- Job: carry a 700 N kick from pedal to boss in a folding kick start lever, swivelling a quarter turn.
- Datum: post axis at the boss's shoulder. Post along -x, folded pedal toward +y, starter shaft outward +z.
- Post 11.94 mm, root radius 1.5 mm. A fixed 19 mm collar spans x -15.25 to -25.25.
- Stops in the boss, x 0 to 5, floor radius 1 mm: folded, flat y 7 below z 0. Open, wall from y 2, z 10 to y 3.1, z 7, and face z 10 from y 2 to -7. Between them, a land of 7 mm radius.
- Detent at x -8: 5 mm ball, centre y 7.1; 5 mm spring, far end y 23.1. A 6 × 1 mm expansion plug closes any loading hole.
- Rubber sleeve along y at x -118.9, mouth y 81.3: bore 10.5 × 50 mm, 12.5 mm ring groove 42 mm in. The kick acts at y 108.8, square to the arm's plane.
- Folded thickness: 25 mm at most.
- Bright, muddy; 30,000 a year.

Knuckle, shank and pedal core lie in one plane, so the arm forges in a flat-parted die. It is 42CrMo4 at 44 HRC, chromed with the bore masked, then baked at about 200 °C for several hours, starting within 4 hours of plating: at this hardness the hydrogen from the bath can otherwise crack the arm. At the 13 mm neck the kick gives 700 N × 127 mm = 89 N m, or 413 MPa.

The knuckle is 15 mm long, which leaves 0.25 mm of end play. Its bore has a 1.5 mm chamfer to clear the post's root. The lug stands 4 mm proud and so clears the notch's floor radius. Its tooth meets flat and wall; its pad meets the outer face. A 1.5 mm radius sunk at their root avoids a sharp corner without fouling the boss.

The 5.2 mm detent pocket is drilled from the knuckle's round end, across the bore, so spring and ball go in before the post. A 6 mm seat, 2 mm deep, keeps the plug off the post.

The 12 mm core stretches the sleeve, and a 14 mm bead locks in its groove.

The model, in CadQuery:

```python
"""Arm."""

from math import cos, hypot, radians, sin, sqrt, tan
import cadquery as cq

DRAFT = 6
STOCK = 1
BOSS_T = 20
LAND_L = 5
LAND_R = 7  # runs out in a flat, the folded stop
WALL_Y = 2  # the edge of the notch's end wall, the kick stop
WALL_LEAN = 20
NOTCH_FLOOR_R = 1
PIVOT_D = 12
POST_D = PIVOT_D - 0.06
POST_ROOT_R = 1.5
KNUCKLE_L = 15
KNUCKLE_T = 22
KNUCKLE_END = 9.5  # from the post's axis
KNUCKLE_EDGE_R = 2.5
KNUCKLE_CORNER_R = 3.5
BEVEL_X, BEVEL_SKEW, BEVEL_SLOPE = -2.5, 20, 30  # the knuckle's sides fall away toward the boss
BORE_CHAMFER = POST_ROOT_R
LUG_L = LAND_L - NOTCH_FLOOR_R
PAD_Y = BOSS_T / 2  # open, the lug's tooth lies on the notch's wall and its pad on the boss's outer face
PAD_END, PAD_BACK_OFF = 7, 20  # the pad ends with the face that it lands on, and leans away from the boss beyond it
RELIEF_D, RELIEF_SINK = 5, 0.5  # between tooth and pad, clears the wall's edge
LUG_ROOT_R = 1
UNDERCUT_R, UNDERCUT_RIM = 1.5, 1  # rounds the root of tooth and pad clear of the boss's edges, and ends inside the knuckle's side
FACE_END_Y = 10  # where the face for the collar ends
SHANK_D = 13  # at the neck; it tapers to the core's size at the bend
CORE_D = 12
SHANK_ANGLE = 25  # to the post
SHANK_ROOT = (-11, 20, 0)
SHANK_L = 119  # to the pedal's axis
BACK_L, BACK_H = 10, 7.5  # the knuckle's back, along and beside the shank's axis
NOSE_Y = 12
NECK_L = 8
NECK = [(NECK_L, SHANK_D), (5, 13.3), (2.5, 14.3), (0, 17)]  # distance from the knuckle, diameter
NECK_LEAN = 0.35  # the neck swells mostly toward the post
BEND_R = 10
PEDAL_L = 61  # from the shank's axis
CORE_END_R = 4
BEAD_D, BEAD_R, BEAD_AT = 14, 2, 53  # keeps the sleeve on when wet
BALL_D = 5
BALL_X = -8
SEAT_DEPTH = 1.4
POCKET_D = 5.2  # drilled across the bore from the knuckle's round end, where a plug closes it
SPRING_D = 5
SPRING_WIRE = 1
SPRING_FITTED = 14
PLUG_D = 6
PLUG_SEAT_DEPTH = 2  # to the ledge that keeps the plug off the post
COLLAR_L = 10
BALL_Y = POST_D / 2 - SEAT_DEPTH + BALL_D / 2
SPRING_AT = sqrt((BALL_D / 2) ** 2 - (SPRING_D / 2 - SPRING_WIRE) ** 2)  # from the centre of the ball, which nests in the end coil
POCKET_DEPTH = SPRING_AT + SPRING_FITTED
OPEN = 90


def turned(v, angle):
    """The vector, turned about Z."""
    a = radians(angle)
    return cq.Vector(v.x * cos(a) - v.y * sin(a), v.x * sin(a) + v.y * cos(a), 0)


SHANK_WAY = turned(cq.Vector(-1, 0, 0), -SHANK_ANGLE)
SHANK = cq.Plane(origin=SHANK_ROOT, xDir=(0, 0, 1), normal=SHANK_WAY)
HEEL = SHANK.origin + SHANK_WAY * SHANK_L
POCKET = cq.Plane(origin=(BALL_X, BALL_Y + POCKET_DEPTH, 0), xDir=(0, 0, 1), normal=(0, -1, 0))
PLUG_SEAT = cq.Plane(origin=(BALL_X, PLUG_SEAT_DEPTH - KNUCKLE_END, 0), xDir=(0, 0, 1), normal=(0, -1, 0))
WALL_EDGE, WALL_WAY = cq.Vector(WALL_Y, BOSS_T / 2, 0), turned(cq.Vector(0, 1, 0), WALL_LEAN)
TOOTH_ROOT, TOOTH_WAY = (turned(v, -OPEN) for v in (WALL_EDGE, WALL_WAY))
TOOTH_TIP = TOOTH_ROOT - TOOTH_WAY * ((PAD_Y - LAND_R) / TOOTH_WAY.x)
RELIEF_AT = TOOTH_ROOT + TOOTH_WAY * RELIEF_SINK + WALL_WAY * (RELIEF_D / 2)
PAD_TIP, BACK_OFF_WAY = cq.Vector(PAD_Y, PAD_END, 0), turned(cq.Vector(0, 1, 0), -PAD_BACK_OFF)
UNDERCUT_TURN = cq.Vector(PAD_Y - UNDERCUT_R, PAD_END + UNDERCUT_R * tan(radians(PAD_BACK_OFF / 2)), 0)
UNDERCUT_END = UNDERCUT_TURN + BACK_OFF_WAY * ((KNUCKLE_T / 2 - UNDERCUT_RIM - UNDERCUT_R - UNDERCUT_TURN.y) / BACK_OFF_WAY.y)
UNDERCUT = [TOOTH_TIP + WALL_WAY * UNDERCUT_R, RELIEF_AT - WALL_WAY * (RELIEF_D / 2 - UNDERCUT_R),
            cq.Vector(UNDERCUT_TURN.x, RELIEF_AT.y, 0), UNDERCUT_TURN, UNDERCUT_END]


def drafted_prism(points, height):
    """A prism on XY whose sides all lean in by the draft; the points run counterclockwise."""
    base = [cq.Vector(x, y, 0) for x, y in points]
    n = len(base)
    inward = [turned((base[(i + 1) % n] - base[i]).normalized(), 90) for i in range(n)]
    inset = height * tan(radians(DRAFT))
    top = [
        base[i] + (inward[i - 1] + inward[i]) * (inset / (1 + inward[i - 1].dot(inward[i]))) + cq.Vector(0, 0, height)
        for i in range(n)
    ]
    sides = [[base[i], base[(i + 1) % n], top[(i + 1) % n], top[i]] for i in range(n)]
    faces = [cq.Face.makeFromWires(cq.Wire.makePolygon(loop, close=True)) for loop in [base, top] + sides]
    return cq.Workplane(obj=cq.Solid.makeSolid(cq.Shell.makeShell(faces)))


def arm_forging():
    """The arm as it leaves the dies, with stock on the knuckle's two faces."""
    stock = STOCK + KNUCKLE_T / 2 * tan(radians(DRAFT)) / 2
    back = SHANK.toWorldCoords((0, BACK_H, 0))
    back_end = back - SHANK_WAY * BACK_L
    rear = -KNUCKLE_L - stock
    throat = (rear, back.y - (back.x - rear) / tan(radians(SHANK_ANGLE)))
    # Knuckle
    round_y = KNUCKLE_T / 2 - KNUCKLE_END
    round_end = (
        cq.Workplane("YZ")
        .moveTo(round_y, KNUCKLE_T / 2)
        .threePointArc((-KNUCKLE_END, 0), (round_y, -KNUCKLE_T / 2))
        .lineTo(round_y, -KNUCKLE_T)
        .lineTo(round_y - 2 * KNUCKLE_T, -KNUCKLE_T)
        .lineTo(round_y - 2 * KNUCKLE_T, KNUCKLE_T)
        .lineTo(round_y, KNUCKLE_T)
        .close()
        .extrude(2 * KNUCKLE_L, both=True)
    )
    bevel = (
        cq.Workplane("XY", origin=(BEVEL_X, 0, KNUCKLE_T / 2))
        .transformed(rotate=(0, 0, -BEVEL_SKEW))
        .transformed(rotate=(0, BEVEL_SLOPE, 0))
        .rect(4 * KNUCKLE_T, 4 * KNUCKLE_T)
        .extrude(2 * KNUCKLE_T)
    )
    knuckle = (
        drafted_prism(
            [(rear, -KNUCKLE_T), (stock, -KNUCKLE_T), (stock, KNUCKLE_EDGE_R), (LUG_L + stock, PIVOT_D / 2), (LUG_L + stock, NOSE_Y),
             (back_end.x, back_end.y), (back.x, back.y), throat],
            KNUCKLE_T / 2,
        )
        .edges().filter(lambda e: 1 < e.Center().z < KNUCKLE_T / 2 - 1)
        .fillet(KNUCKLE_CORNER_R)
        .cut(round_end)
    )
    knuckle = knuckle.edges(">Z").edges("not |X").fillet(KNUCKLE_EDGE_R)
    knuckle = knuckle.cut(bevel).mirror("XY", union=True)
    # Neck
    sections = [
        cq.Workplane(SHANK).workplane(offset=distance).moveTo(0, NECK_LEAN * (SHANK_D - d)).circle(d / 2).val()
        for distance, d in NECK
    ]
    neck = cq.Solid.makeLoft(sections)
    neck_root = cq.Solid.extrudeLinear(sections[-1], [], SHANK_WAY * -(KNUCKLE_CORNER_R + STOCK))
    # Shank, bend and pedal core
    bend_run = BEND_R * tan(radians((90 - SHANK_ANGLE) / 2))
    bend_start = HEEL - SHANK_WAY * bend_run
    bend_mid = HEEL + (cq.Vector(0, 1, 0) - SHANK_WAY).normalized() * (hypot(BEND_R, bend_run) - BEND_R)
    shank_start = cq.Plane(origin=SHANK.origin + SHANK_WAY * NECK_L, xDir=(0, 0, 1), normal=SHANK_WAY)
    shank = cq.Solid.makeCone(SHANK_D / 2, CORE_D / 2, SHANK_L - NECK_L - bend_run).moved(shank_start.location)
    path = (
        cq.Workplane("XY")
        .moveTo(bend_start.x, bend_start.y)
        .threePointArc((bend_mid.x, bend_mid.y), (HEEL.x, HEEL.y + bend_run))
        .lineTo(HEEL.x, HEEL.y + PEDAL_L)
    )
    pedal = (
        cq.Workplane(cq.Plane(origin=bend_start, xDir=(0, 0, 1), normal=SHANK_WAY))
        .circle(CORE_D / 2)
        .sweep(path)
        .faces(">Y").edges()
        .fillet(CORE_END_R)
    )
    bead_plane = cq.Plane(origin=HEEL + cq.Vector(0, BEAD_AT, 0), xDir=(0, 0, 1), normal=(0, 1, 0))
    bead = cq.Solid.makeTorus(BEAD_D / 2 - BEAD_R, BEAD_R).moved(bead_plane.location)
    return knuckle.union(neck).union(neck_root).union(shank).union(pedal).union(bead)


def lug_room():
    """The room beside the lug's tooth and pad, with the radius at their root."""
    relief_start = TOOTH_ROOT + TOOTH_WAY * RELIEF_SINK
    relief_end_y = RELIEF_AT.y + sqrt((RELIEF_D / 2) ** 2 - (PAD_Y - RELIEF_AT.x) ** 2)
    back_off = PAD_TIP + BACK_OFF_WAY * (KNUCKLE_T / 2)
    return (
        cq.Workplane("YZ")
        .moveTo(-KNUCKLE_T, KNUCKLE_T)
        .lineTo(-KNUCKLE_T, -KNUCKLE_T)
        .lineTo(LAND_R, -KNUCKLE_T)
        .lineTo(TOOTH_TIP.x, TOOTH_TIP.y)
        .lineTo(relief_start.x, relief_start.y)
        .threePointArc((RELIEF_AT.x + RELIEF_D / 2, RELIEF_AT.y), (PAD_Y, relief_end_y))
        .lineTo(PAD_TIP.x, PAD_TIP.y)
        .lineTo(back_off.x, back_off.y)
        .close()
        .extrude(LUG_L)
        .edges("<X").filter(lambda e: e.Center().y > LAND_R + LUG_ROOT_R)
        .fillet(LUG_ROOT_R)
    )


arm = arm_forging()

# Stop lug: its top, then the inner face beside its tooth and pad
arm = arm.cut(
    cq.Workplane("XY", origin=(LUG_L, 0, 0)).box(KNUCKLE_L, 3 * KNUCKLE_T, KNUCKLE_T, centered=(False, True, True))
)
arm = arm.cut(lug_room())

# Undercut at the root of tooth and pad
for p, q in zip(UNDERCUT, UNDERCUT[1:]):
    start, end = cq.Vector(0, p.x, p.y), cq.Vector(0, q.x, q.y)
    length = (end - start).Length
    plane = cq.Plane(origin=(start + end) * 0.5, xDir=end - start, normal=(1, 0, 0))
    slot = cq.Workplane(plane).slot2D(length + 2 * UNDERCUT_R, 2 * UNDERCUT_R).extrude(LUG_L)
    diagonal = UNDERCUT_R * sqrt(0.5)
    floor = (
        cq.Workplane(plane)
        .moveTo(-length / 2 - UNDERCUT_R, 0)
        .threePointArc((-length / 2 - diagonal, -diagonal), (-length / 2, -UNDERCUT_R))
        .lineTo(length / 2, -UNDERCUT_R)
        .threePointArc((length / 2 + diagonal, -diagonal), (length / 2 + UNDERCUT_R, 0))
        .close()
        .revolve(360, (0, 0, 0), (1, 0, 0))
    )
    arm = arm.cut(slot).cut(floor)

# Face for the collar
arm = arm.cut(
    cq.Workplane("XY", origin=(-KNUCKLE_L - COLLAR_L, FACE_END_Y - 2 * KNUCKLE_T, 0))
    .box(COLLAR_L, 2 * KNUCKLE_T, 2 * KNUCKLE_T, centered=(False, False, True))
)

# Pivot bore
arm = arm.copyWorkplane(cq.Workplane("YZ")).cskHole(PIVOT_D, PIVOT_D + 2 * BORE_CHAMFER, 90, depth=KNUCKLE_L)

# Detent pocket
arm = arm.cut(cq.Workplane(POCKET).circle(POCKET_D / 2).extrude(POCKET_DEPTH + BALL_Y + KNUCKLE_END))

# Seat for the plug
arm = arm.cut(cq.Workplane(PLUG_SEAT).circle(PLUG_D / 2).extrude(PLUG_SEAT_DEPTH))

result = cq.Workplane(obj=arm.val().fix())
```
